A hand-moved carriage lifts sample tubes to a fixed probe. This post guides it and holds the probe's arm. Datum: x forward, y across, z from the bench.
- Stands on the floor at z = 17; M4 screws from below at x 93, y ±14.
- Probe arm rests at z = 270; M4 screws at x 93, y ±6. 50 N may press on it 72 mm ahead of them.
- A plastic sleeve 46 mm wide inside, open at the back, goes round it from the front; M3 screws at x 93, z 234, from both sides.
- Rail 9 x 140 mm on the plane x = 98; seven M3 screws, y 0, z 60 to 180.
- The carriage's stop faces, at y 14, end at z 203 (top) and 86 (bottom).
- A 7 mm plastic pad rubs at y 11, z 92 to 197, with 38 N.
- Sensor M5 x 0.5 at y -8, z 185.
- 400 a year.

Everything the post carries sits on flat faces, so a length of flat bar does the job: 50 x 10 mm aluminium, as 46 mm is no stock width, milled to 46 mm wide and 253 mm long, then drilled, reamed and tapped in a jig. The ends are milled square, not just sawn: 0.1 mm out over the 10 mm foot would lean the top by 2.5 mm. The width fills the sleeve, which can then be screwed straight to both edges.

The 50 N on the arm bends the post by 50 x 72 = 3,600 N mm. A section of 46 x 10 mm has 767 mm³, so the stress is about 5 MPa. The two foot screws see 50 x 67 / 5 / 2 = 335 N each, taken about the front edge.

Rail and sensor holes go right through the 10 mm. So do the two 3.98 mm reamed holes for pressed 4 mm stop pins. Their centres are at z 205 and 84, half a pin beyond each end of travel, and the pad's track ends short of both pins.

Bare aluminium would mark under the pad, so the post is hard anodised. All its holes are plugged for that: half of a 0.03 mm coat grows outward, which would close the pin holes from 3.98 to 3.95 mm and bind the threads.

CAD program (FreeCAD, mm):

```python
"""Lifter post. RIGHT is +x, the brief's forward; FRONT and BACK are the post's two sides, -y and +y."""

import FreeCAD as App
import Part
from FreeCAD import Vector

UP = Vector(0, 0, 1)
DOWN = Vector(0, 0, -1)
RIGHT = Vector(1, 0, 0)
FRONT = Vector(0, -1, 0)
BACK = Vector(0, 1, 0)
PITCH = {3: 0.5, 4: 0.7, 5: 0.5, 6.35: 0.907, 10: 0.75, 12: 1, 24: 1.5}  # M5, M10, M12 and M24 are fine; 6.35 is 1/4-28 UNF


def at(way, *points):
    """Places for holes and for what goes in them; way points out of the hole."""
    return [(Vector(*point), way) for point in points]


def raised(places, height):
    return [(point + way * height, way) for point, way in places]


WALL = 3
FOOT_H = 12
HOOD_Z = (226, 270)
SHEET = 2
FLOOR_Z = FOOT_H + WALL
FLOOR_TOP = FLOOR_Z + SHEET
COLUMN_R = 26
POST_X, POST_TOP, LIFT_UP, LIFT_DOWN = (88, 98), HOOD_Z[1], 25, 80  # lowered, a tube 100 long passes under the probe
RAIL_PITCH = 20
RAIL_SEAT = 3
LIFT_RAIL_L = 140
LIFT_RAIL_Z = 120
ARM_Z = (137, 178)
BRAKE_Z = 166
BEAM_T = 10
POST_MID = sum(POST_X) / 2
LIFT_RAIL = Vector(POST_X[1], 0, LIFT_RAIL_Z)
POST_SCREWS = at(DOWN, (POST_MID, -14, FLOOR_Z), (POST_MID, 14, FLOOR_Z))
BEAM_SCREWS = at(UP, (POST_MID, -6, POST_TOP + BEAM_T), (POST_MID, 6, POST_TOP + BEAM_T))
COLUMN_SCREWS = [*at(FRONT, (POST_MID, -COLUMN_R, 234)), *at(BACK, (POST_MID, COLUMN_R, 234))]
STOP_PINS = at(RIGHT, (POST_X[0] + 2, 14, ARM_Z[1] + LIFT_UP + 2), (POST_X[0] + 2, 14, BRAKE_Z - LIFT_DOWN - 2))
LIFT_SENSOR = at(RIGHT, (POST_X[1] + 1, -8, 160 + LIFT_UP))[0]


def drill(shape, places, d, depth):
    return shape.cut([Part.makeCylinder(d / 2, depth, point, way * -1) for point, way in places])


def tap(shape, places, d, depth):
    """A blind thread, with room for the tap below it."""
    shape = drill(shape, places, d, depth)
    return drill(shape, places, d - PITCH[d], depth + 3 * PITCH[d])


def rail_screws(rail, length):
    return [(rail + Vector(RAIL_SEAT, 0, z + RAIL_PITCH / 2), RIGHT) for z in range(-length // 2, length // 2, RAIL_PITCH)]


post = Part.makeBox(
    POST_X[1] - POST_X[0],
    2 * (COLUMN_R - WALL),
    POST_TOP - FLOOR_TOP,
    Vector(POST_X[0], WALL - COLUMN_R, FLOOR_TOP),
)
post = tap(post, POST_SCREWS, 4, SHEET + 9)
post = tap(post, BEAM_SCREWS, 4, BEAM_T + 7)
post = tap(post, COLUMN_SCREWS, 3, WALL + 6)
post = drill(post, rail_screws(LIFT_RAIL, LIFT_RAIL_L), 3, 15)
post = drill(post, [LIFT_SENSOR], 5, 15)
post = drill(post, raised(STOP_PINS, 10), 3.98, 15)

result = post
Part.show(result)
```
